Each motor pod of a drone shows a green light downward, so that people on the ground can see it. This part covers the light and holds its circuit board.

Datum: the point midway between two M3 threaded holes in the pod's flat underside; x toward the rotor axis, z up.

- Threaded holes at y = ±16, 8 mm deep.
- The lamp's lead comes down at x = 7 through a rubber grommet whose lip stands 1.5 mm below the underside.
- The board is 22 x 20 x 1.6 mm, the long side along x, centred at x = 9. Its LEDs face down.
- Cooling fins start at x = 24 and reach below the flat face. The flat face begins at x = −4.5.
- Rain and spray from outside; 5 V, 60 mA.
- 240 a year.

Light has to pass, and 240 a year don't pay for a mould. I print the lens solid in clear green PETG, with its open mouth on the bed, so the face that meets the pod comes out flat.

The body is 26 x 26 mm and 14 mm deep. It ends at x = 22, 2 mm short of the fins. The board drops into a recess 22.3 x 20.3 mm, 0.15 mm clear all round, and is glued on a ledge. The ledge puts the board's upper face 3 mm below the pod, which leaves 1.5 mm under the grommet's lip for the lead to spread.

Below the board a well of 20 x 18 mm gives the LEDs 7.4 mm of depth above a 2 mm window. Two ears, 2.5 mm thick, take the M3 screws in 3.4 mm holes. The outer corners and lower edges are rounded to 2.5 mm.

I fit each lens on an unbroken 1.5 mm bead of neutral-cure silicone, run round the rim of the mouth, which is 1.85 mm wide at its narrowest. A dry rim would let rain in, since the screws hold the lens down at one end only; the silicone also bonds the free end, which is pressed home while the bead is wet. The lens has no drain, so water that got past a break in the bead would stay at the board. The silicone has to cure before the drone goes out in rain, and a lens must be cut free to change its board.

The model, in CadQuery:

```python
"""Lamp lens. The origin is on the rotor axis, level with the pod's flat underside; the brief's datum lies at x = -42.
The rim of the mouth is sealed to the pod with a bead of neutral-cure silicone."""

import cadquery as cq

CLEAR = {3: 3.4, 4: 4.5, 5: 5.5, 6: 6.6}
LENS_SCREWS = [(-42, -16), (-42, 16)]
LENS_X, LENS_SIZE, LENS_WALL, LENS_EAR = -33, (26, 26, 14), 2, 2.5
LAMP_BOARD, LAMP_DROP, BOARD_T = (22, 20), 3, 1.6
PRINT_PLAY = 0.3

length, width, height = LENS_SIZE
lens = (
    cq.Workplane("XY", origin=(LENS_X, 0, 0))
    .rect(length, width)
    .extrude(-height)
    .edges("|Z or <Z")
    .fillet(2.5)
)
ears = (
    cq.Workplane("XY", origin=(LENS_SCREWS[0][0], 0, 0))
    .slot2D(LENS_SCREWS[1][1] - LENS_SCREWS[0][1] + 7.5, 7.5, 90)
    .extrude(-LENS_EAR)
)
board_seat = (
    cq.Workplane("XY", origin=(LENS_X, 0, 0))
    .rect(LAMP_BOARD[0] + PRINT_PLAY, LAMP_BOARD[1] + PRINT_PLAY)
    .extrude(-(LAMP_DROP + BOARD_T))
)
cavity = (
    cq.Workplane("XY", origin=(LENS_X, 0, 0))
    .rect(LAMP_BOARD[0] - 2, LAMP_BOARD[1] - 2)
    .extrude(-(height - LENS_WALL))
)
screw_holes = (
    cq.Workplane("XY")
    .pushPoints(LENS_SCREWS)
    .circle(CLEAR[3] / 2)
    .extrude(-height)
)

result = lens.union(ears).cut(board_seat).cut(cavity).cut(screw_holes)
```
